This lid closes the lit rings of a 42 g indoor quadcopter and covers its electronics. Datum: centre of the seam plane, z up, nose at -y; ring angles count from inboard, at 45° to x and y. Sizes in mm.

- Frame at the seam: rings 55/45 at (±33.5, ±36.5), waist 30, keel 22.6 wide from y -38 to 36.
- Each ring has hexagonal sockets (1.2 across flats, 2.7 deep, radius 24.15; 120, 180, 240°).
- Inward hooks: tip radius 23.3 at z 1.3, tops z 2.5; 90, 155, 205, 270°.
- Lips 0.55 high, 0.4 thick, 0.43 in from both faces; 62–129, 141–219, 231–298°.
- Light strip, top z 1.7, must stay down and shine through.
- Screws 1.4 at (±19.5, ±13) reach z 3.2.
- Electronics: z 5 within x ±12, z 6 within x ±4; aerial z 7.2.
- Height limit z 17.6.
- Falls of 1 m.
- 200,000 a year.

The shell must pass light, survive falls and weigh little, so I mould it in translucent polypropylene with 0.7 mm walls in rings and arms, and about 1 mm at the canopy's crown, its raised spine included. The hollow opens toward the seam, so the mould pulls straight.

The canopy rises 13.8 mm with its spine, clear of the aerial, and its flanks run into the arms with a hollow blend. The arms rise toward it, which leaves depth for the screw bosses: 2.9 mm across, with 1.1 mm pilots that the screws enter by 3.2 mm.

In each ring, three round pins of 1.3 mm crush the flats of their 1.2 mm sockets; the corners take what they displace. The cross ribs that carry the pins stop 0.25 mm above the light strip and keep it down. Rebates clear the lips by 0.05 mm. Beads on the inner wall overlap the hooks by 0.24 mm; being that shallow, they strip off the core as the wall springs.

The part in CadQuery (millimetres):

```python
"""Upper shell. Canopy, arms and ring tops in one translucent moulding. The seam, z = 0 in the brief, lies at z = 22.4 here."""

import math
import cadquery as cq

ROTOR_X, ROTOR_Y = 33.5, 36.5
CORNERS = [(-1, -1), (1, -1), (1, 1), (-1, 1)]
SEAM = 22.4
WALL = 0.7
DRAFT = 1
RING_OUT, RING_IN, RING_DRAFT = 27.5, 22.5, 4
RING_UP = 4.1
EDGE_UP, EDGE_IN = 3.7, 0.9
WAIST, WAIST_ANGLE, NECK_R = 15, 12, 7.5
CROWN, CROWN_KNEE, CROWN_END = 2.2, 33, 44  # the arms rise toward the canopy
HULL_ROWS = [
    (-38, 0.8, 1.2, 0.7), (-37.4, 2.7, 3.9, 2.1), (-36, 4.5, 6.3, 3), (-33, 6.6, 8.5, 3.3), (-28, 8.5, 10.5, 3.3),
    (-21, 10.1, 12.3, 3.3), (-13, 11, 13.3, 3.3), (-4, 11.3, 13.5, 3.3), (6, 11.1, 12.6, 3.3), (15, 10.4, 10.8, 3.3),
    (23, 9.3, 8.6, 3.3), (29, 7.9, 7.1, 3.3), (33.5, 5.5, 5.4, 3), (35.4, 3, 3.2, 2.1), (36, 0.8, 1, 0.7),
]
CANOPY_FULLNESS, HULL_WALL = 2.2, 0.8
ARCH_X, ARCH_W, ARCH_H, ARCH_L, ARCH_SLOPE, ARCH_ENDS = 7.7, 4.4, 1.6, 8, 11, (-31.8, 30)  # light passes from ring to canopy
BLEND_ENDS, BLEND_W, BLEND_SUNK = (-28, 26), 2.4, 0.06  # between canopy and arms
RELIEF = 0.25  # spine, eyes, flank panels and tail ovals stand so proud; outlines in plan, left side
SPINE = [(0, -35), (2.4, -33.4), (3.6, -28), (4.2, -16), (4, 2), (3, 15), (0, 20)]
EYE = [(3.3, -33.7), (5.1, -33.1), (6.4, -29.8), (4.6, -30.6)]
FLANK = [(5.8, -22), (8.1, -20.2), (9.5, -4), (8.5, 15), (6, 9), (5.7, -4)]
TAIL_OVAL_AT, TAIL_OVAL, TAIL_OVAL_ANGLE = (5, 26.5), (3.4, 1.2), 108
SCREW_L = 4
PILOT_D = 1.1
CLEAR_D = 1.6
BOSS_D = 2.9
SEAT_T = 0.8
SHELL_SCREWS = [(x * 19.5, y * 13) for x, y in CORNERS]
STEP_ARCS, STEP_H, SKIRT_T, LIP_T, STEP_PLAY = [(62, 129), (141, 219), (231, 298)], 0.55, 0.38, 0.4, 0.05  # the gaps leave the full wall at the gates
PIN_ANGLES = (120, 180, 240)
PIN_R = 24.15
PIN_D = 1.3
PIN_L = 2.4
PIN_LEAD_IN = 0.25
HOOK_ANGLES = (90, 155, 205, 270)
HOOK_TIP = 23.3
HOOK_TOP = 24.9
BEAD_R, BEAD_W, BEAD_Z, BEAD_SLOPE = 23.54, 4, 23.6, 25
STRIP_Z = 20.1
STRIP_W = 4
STRIP_PLAY = 0.25
PODS = [
    cq.Location((x * ROTOR_X, y * ROTOR_Y, 0), (0, 0, 1), math.degrees(math.atan2(-y, -x))) for x, y in CORNERS
]  # +x points inboard


def sin(angle):
    return math.sin(math.radians(angle))


def cos(angle):
    return math.cos(math.radians(angle))


def tan(angle):
    return math.tan(math.radians(angle))


def polar(r, angle, z=0):
    return cq.Vector(r * cos(angle), r * sin(angle), z)


def around(angles):
    """Places at these angles on each of the four rings."""
    return [pod * cq.Location((0, 0, 0), (0, 0, 1), a) for pod in PODS for a in angles]


def placed(body, places):
    """Copies of a body at several places."""
    return cq.Workplane().newObject([body.val().moved(place) for place in places])


def turned(points):
    """A solid of revolution about z through (radius, z) corners."""
    return cq.Workplane("XZ").polyline(points).close().revolve()


def prism(plane, start, points, length):
    """An outline on a plane, extruded along its normal from start."""
    return cq.Workplane(plane).workplane(offset=start).polyline(points).close().extrude(length)


def fin(x0, x1, width, z0, z1, draft=DRAFT):
    """A radial blade from x0 to x1, width thick at z0 and thinning toward z1."""
    slim = width / 2 - abs(z1 - z0) * tan(draft)
    return prism("YZ", x0, [(-width / 2, z0), (width / 2, z0), (slim, z1), (-slim, z1)], x1 - x0)


def post(d, z0, z1):
    """A round post, d across at its tip z0 and thickening toward its root z1."""
    return turned([(0, z0), (d / 2, z0), (d / 2 + abs(z1 - z0) * tan(DRAFT), z1), (0, z1)])


def pilot(grip, depth):
    """The hole for a tapping screw, from z = 0 up: a lead-in, the length that grips, and a tapered end that cores the boss."""
    r = PILOT_D / 2
    return turned([(0, 0), (CLEAR_D / 2, 0), (r, 0.3), (r, grip), (r - 0.1, depth), (0, depth)])


def plan(inset):
    """The outline at the seam: four rings, two waists, and two necks that the canopy covers. It is drawn 1 below the seam."""
    rotor = cq.Vector(ROTOR_X, ROTOR_Y)
    waist_r = (ROTOR_Y * cos(WAIST_ANGLE) + (WAIST - ROTOR_X) * sin(WAIST_ANGLE) - RING_OUT) / (1 - sin(WAIST_ANGLE))
    neck = cq.Vector(0, ROTOR_Y - math.sqrt((RING_OUT + NECK_R) ** 2 - ROTOR_X**2))
    a = cq.Vector(WAIST + waist_r, 0) + polar(waist_r + inset, 90 + WAIST_ANGLE)
    b = rotor + polar(RING_OUT - inset, WAIST_ANGLE - 90)
    tip = rotor + polar(RING_OUT - inset, 45)
    c = rotor + (neck - rotor).normalized() * (RING_OUT - inset)
    outline = cq.Workplane("XY", origin=(0, 0, SEAM - 1)).moveTo(a.x, -a.y)
    for s in (1, -1):
        outline = (
            outline.threePointArc((s * (WAIST - inset), 0), (s * a.x, s * a.y))
            .lineTo(s * b.x, s * b.y)
            .threePointArc((s * tip.x, s * tip.y), (s * c.x, s * c.y))
            .threePointArc((0, s * (neck.y - NECK_R - inset)), (-s * c.x, s * c.y))
            .threePointArc((-s * tip.x, s * tip.y), (-s * b.x, s * b.y))
            .lineTo(-s * a.x, s * a.y)
        )
    return outline.close()


def crest(faces):
    """The upper edges of some faces."""
    return faces.edges().filter(lambda e: min(v.Z for v in e.Vertices()) > SEAM + 1)


def deck(inset):
    """Rings and arms above the seam, inset from the outside; they reach 1 past the seam."""
    high = RING_UP - inset
    top, bore = SEAM + high, RING_IN + inset
    duct = turned([(0, SEAM - 2), (bore - 2 * tan(RING_DRAFT), SEAM - 2), (bore + 10 * tan(RING_DRAFT), SEAM + 10), (0, SEAM + 10)])
    knee = (CROWN_KNEE, top + CROWN * (1 - CROWN_KNEE / CROWN_END))
    crown = (
        cq.Workplane("XZ")
        .moveTo(90, top)
        .lineTo(CROWN_END, top)
        .tangentArcPoint(knee, relative=False)
        .tangentArcPoint((0, top + CROWN), relative=False)
        .lineTo(0, 0)
        .lineTo(90, 0)
        .close()
        .revolve()
    )
    part = plan(inset).extrude(1 + high + 2 * CROWN).intersect(crown)
    part = crest(part.faces().filter(lambda f: abs(f.normalAt().z) < 0.001)).fillet(EDGE_UP - inset)
    part = part.cut(placed(duct, PODS))
    return crest(part.faces("%CONE")).fillet(EDGE_IN - inset)


def hull(inset):
    """The canopy, lofted through arches that reach a little past the seam."""
    guide = cq.Edge.makeSpline([cq.Vector(r[1], r[0], r[2]) for r in HULL_ROWS])
    middle, half = (HULL_ROWS[-1][0] + HULL_ROWS[0][0]) / 2, (HULL_ROWS[-1][0] - HULL_ROWS[0][0]) / 2
    wide, high = max(r[1] for r in HULL_ROWS), max(r[2] for r in HULL_ROWS)
    sections = []
    for k in range(41):
        p = guide.positionAt(k / 40)
        w, y, h = p.x * (1 - inset / wide), middle + (p.y - middle) * (1 - inset / half), p.z * (1 - inset / high)
        arch = []
        for a in range(-10, 191, 10):
            reach = (abs(cos(a)) ** CANOPY_FULLNESS + max(sin(a), 0) ** CANOPY_FULLNESS) ** (-1 / CANOPY_FULLNESS)
            arch.append(cq.Vector(w * reach * cos(a) * (1 - 0.03 * sin(a)), y, SEAM + h * reach * sin(a)))
        sections.append(cq.Wire.assembleEdges([
            cq.Edge.makeSpline(arch, parameters=list(range(len(arch)))),
            cq.Edge.makeLine(arch[-1], arch[0]),
        ]))
    return cq.Workplane(obj=cq.Solid.makeLoft(sections))


def arches():
    """Openings where a ring's wall would graze the inside of the canopy."""
    top, openings = SEAM + ARCH_H, cq.Workplane()
    for x, y in CORNERS:
        end = ARCH_ENDS[y > 0]
        outline = [(end - y * ARCH_L, SEAM - 1), (end + y * 0.1, SEAM - 1), (end, top), (end - y * ARCH_L, top + ARCH_L * tan(ARCH_SLOPE))]
        openings = openings.union(prism("YZ", x * ARCH_X - ARCH_W / 2, outline, ARCH_W))
    return openings


def blend(arms, canopy):
    """The hollow that leads the canopy's left flank into the arms; it runs out toward nose and tail."""
    arms, canopy = arms.solids().val(), canopy.solids().val()

    def deck_z(x, y):
        line = cq.Edge.makeLine(cq.Vector(x, y, 2 * SEAM), cq.Vector(x, y, SEAM))
        return max(v.Z for v in line.intersect(arms).Vertices())

    def flank_x(y, z):
        line = cq.Edge.makeLine(cq.Vector(RING_OUT, y, z), cq.Vector(0, y, z))
        return max(v.X for v in line.intersect(canopy).Vertices())

    sections = []
    for angle in range(0, 181, 6):
        y, width = BLEND_ENDS[0] + (BLEND_ENDS[1] - BLEND_ENDS[0]) * angle / 180, BLEND_W * (0.25 + 0.75 * sin(angle))
        x = flank_x(y, SEAM + RING_UP)
        for _ in range(6):  # down into the crease
            z = deck_z(x, y)
            x = (x + flank_x(y, z)) / 2
        high = cq.Vector(flank_x(y, z + 0.7 * width) - BLEND_SUNK, y, z + 0.7 * width - BLEND_SUNK)
        low, under = cq.Vector(x + width, y, deck_z(x + width, y) - BLEND_SUNK), cq.Vector(x - 1, y, z - 2)
        sections.append(cq.Wire.assembleEdges([
            cq.Edge.makeBezier([high, cq.Vector(x, y, z), low]),
            cq.Edge.makeLine(low, under),
            cq.Edge.makeLine(under, high),
        ]))
    return cq.Workplane(obj=cq.Solid.makeLoft(sections))


def relief():
    """The raised spine, eyes, flank panels and tail ovals of the canopy."""
    return (
        cq.Workplane("XY", origin=(0, 0, SEAM + RING_UP))
        .spline(SPINE, tangents=[(1.2, 0), (-1.2, 0)], scale=False)
        .close()
        .moveTo(*FLANK[0])
        .lineTo(*FLANK[1])
        .threePointArc(FLANK[2], FLANK[3])
        .lineTo(*FLANK[4])
        .lineTo(*FLANK[5])
        .close()
        .polyline(EYE)
        .close()
        .moveTo(*TAIL_OVAL_AT)
        .ellipse(*TAIL_OVAL, rotation_angle=TAIL_OVAL_ANGLE)
        .extrude(20)
        .mirror("YZ", union=True)
        .intersect(hull(-RELIEF))
    )


def seam_rebates():
    """The rebates in an upper ring for the lips that stand on both walls of a lower ring, with their play."""
    top, rebates = SEAM + STEP_H + STEP_PLAY, cq.Workplane()
    for start, end in STEP_ARCS:
        profile = cq.Workplane("XZ")
        for face, way, root in ((RING_IN + SKIRT_T, 1, 2.5), (RING_OUT - SKIRT_T, -1, 1.4)):
            back = face + way * (LIP_T + 3 * STEP_PLAY)
            profile = profile.polyline([
                (face - way * root * tan(DRAFT), SEAM - root),
                (face + way * (top - SEAM) * tan(DRAFT), top),
                (back, top),
                (back + way * 0.02, SEAM - root),
            ]).close()
        arc = profile.revolve(end - start + 20 * STEP_PLAY)
        rebates = rebates.union(arc.rotate((0, 0, 0), (0, 0, 1), start - 10 * STEP_PLAY))
    return rebates


def bead_top(r):
    """The height of the flank on which a hook bears."""
    return BEAD_Z + (BEAD_R - r) * tan(BEAD_SLOPE)


def bead():
    """A hook's catch on the upper ring's inner wall; the wall springs over the core as it is ejected."""
    root, low = RING_IN + WALL / 2, SEAM + STEP_H + 2 * STEP_PLAY
    ring = turned([(root, low), (HOOK_TIP, low), (BEAD_R - 0.02, BEAD_Z - 0.15), (BEAD_R, BEAD_Z), (root, bead_top(root))])
    return ring.intersect(fin(0, RING_OUT, BEAD_W, HOOK_TOP, SEAM, 10))


sky = SEAM + RING_UP + 2 * CROWN
strip_top = STRIP_Z + STRIP_W + STRIP_PLAY
# a cross rib carries each pin and keeps the light strip down
rib = prism(
    "XZ",
    -WALL,
    [(RING_IN, SEAM - 2), (PIN_R, SEAM - 2), (PIN_R, strip_top), (RING_OUT, strip_top), (RING_OUT, sky), (RING_IN, sky)],
    2 * WALL,
).intersect(fin(0, RING_OUT + 1, WALL + 0.2, sky + 0.1, SEAM - 2.1, 0.7))
stem = post(PIN_D + 0.05, SEAM - 2, sky).translate((PIN_R, 0, 0))
boss, hole = post(BOSS_D, SEAM - 2, sky), pilot(SCREW_L - SEAT_T, SCREW_L + 0.7)
# it crushes the six flats of its socket
pin = (
    cq.Workplane("XY", origin=(0, 0, SEAM))
    .circle(PIN_D / 2)
    .extrude(-PIN_L)
    .edges("<Z")
    .chamfer(PIN_LEAD_IN)
    .translate((PIN_R, 0, 0))
)
hollow = (
    deck(WALL)
    .union(hull(HULL_WALL))
    .union(arches())
    .cut(placed(rib, around(PIN_ANGLES)))
    .cut(placed(stem, around(PIN_ANGLES)))
    .cut(placed(boss, [cq.Location((x, y, 0)) for x, y in SHELL_SCREWS]))
)
arms, canopy = deck(0), hull(0)
flank = blend(arms, canopy)
below = cq.Workplane("XY", origin=(0, 0, SEAM)).rect(200, 200).extrude(-20)
shell = (
    arms.union(canopy)
    .union(flank)
    .union(flank.mirror("YZ"))
    .union(relief())
    .cut(hollow)
    .cut(below)
    .cut(placed(seam_rebates(), PODS))
    .union(placed(bead(), around(HOOK_ANGLES)))
    .union(placed(pin, around(PIN_ANGLES)))
    .cut(placed(hole, [cq.Location((x, y, SEAM)) for x, y in SHELL_SCREWS]))
)

result = shell
```
